- Moves and guides one end of a fixed idler axle, to tension a rubber track.
- It lies on an 8 mm side plate with an open slot 11 mm wide, on the face away from the track. The datum is the axle's axis with a new track taut.
- The slot's closed end is 60 mm behind the datum. Travel is 40 mm back and 30 mm forward.
- An M10 bolt passes through this part and the slot into the axle, and must clamp the plate firmly between them.
- An M8 adjusting screw, parallel to the slot and 9 mm off the plate's face, pushes on it 22 mm behind the axis.
- Rearward pull from the track: up to 1.5 kN.
- Grit, salt and water get in.
- 160 pieces a year.

The bolt has to clamp the plate, yet something must keep this part straight in the slot. I mill a block of 35 × 26 × 14 mm with a tongue on its underside, from 6061-T6.

The tongue is 10.7 mm wide, which leaves 0.3 mm in the slot. It is 7 mm deep in an 8 mm plate, so it never touches the axle's end and the bolt's force goes into the plate. It starts 6 mm behind the axis, clear of the bolt. Its round tip ends 20 mm behind, just where the slot closes at 40 mm of back travel.

The block is 14 mm thick, so the screw, 9 mm off the plate, meets a full flat face. At 1.5 kN its tip, some 6.8 mm across, presses with about 41 MPa, which the alloy bears. The bolt hole is 10.5 mm, close enough to take the axle along.

CAD program (CadQuery, mm):

```python
"""Slider."""

import cadquery as cq

PILOT_L = 7
SLIDER, SLIDER_REACH, SLIDER_HOLE, TONGUE_W = (35, 26, 14), 22, 10.5, 10.7

length, width, t = SLIDER
slider = (
    cq.Workplane("XY", origin=(-SLIDER_REACH, 0, 0))
    .box(length, width, t, centered=(False, True, False))
    .edges("|Z and <X").fillet(2)
    .edges("|Z and >X").fillet(10)
    .faces(">Z").workplane(origin=(0, 0, 0))
    .hole(SLIDER_HOLE)
)

# a tongue that runs in the plate's slot and ends short of the axle, so that the bolt clamps the plate
tongue = (
    cq.Workplane("XY")
    .moveTo(-6, -TONGUE_W / 2)
    .lineTo(-6, TONGUE_W / 2)
    .lineTo(2 - SLIDER_REACH + TONGUE_W / 2, TONGUE_W / 2)
    .threePointArc((2 - SLIDER_REACH, 0), (2 - SLIDER_REACH + TONGUE_W / 2, -TONGUE_W / 2))
    .close()
    .extrude(-PILOT_L)
    .edges("|Z and >X").fillet(1)
)

result = slider.union(tongue)
```
